- Bottom of a sunk button tub on an operator's desk. It carries three controls in a row.
- Tub wall: a 1.5 mm steel strip, 208 × 66 mm inside with full round ends, 20 mm deep. The floor closes its lower end.
- Controls: standard 22 mm units in 22.3 mm holes, clamped by a ring nut from behind. Most heads are about 30 mm wide; one is a 44 mm emergency stop that gets struck with the palm.
- Gloved fingers must reach one control without pressing the next.
- Painted together with the desk; damp air.
- 100 a year.

Gloves set the spacing. At 64 mm between centres, the stop button's head stays 27 mm from its neighbour's, and the row still fits the tub: the outer heads keep clear of the round ends.

The plate takes the wall's outside shape, 211 × 69 mm, rather than fitting inside it. It then lies on the strip's edge, finds its place by its outline, and is welded round the outside where the operator never sees the seam.

It is cut by laser from the same 1.5 mm DC01 sheet as the wall, so both weld alike. A palm on the stop button pushes the floor away from the wall, so that weld carries the blow. The three holes are plain 22.3 mm circles on the centre line.

The part in build123d (millimetres):

```python
"""Recess floor."""

from build123d import *

SKIN = 1.5
BUTTON_HOLE = 22.3  # IEC 60947-5-1 panel hole
RECESS = (208, 66)
BUTTON_PITCH = 64
RECESS_OUTSIDE = (RECESS[0] + 2 * SKIN, RECESS[1] + 2 * SKIN)
BUTTON_SPOTS = [(0, k * BUTTON_PITCH) for k in (1, 0, -1)]

with BuildPart() as floor:
    with BuildSketch():
        SlotOverall(*RECESS_OUTSIDE, rotation=90)
        with Locations(*BUTTON_SPOTS):
            Circle(BUTTON_HOLE / 2, mode=Mode.SUBTRACT)
    extrude(amount=SKIN)

result = floor.part
```
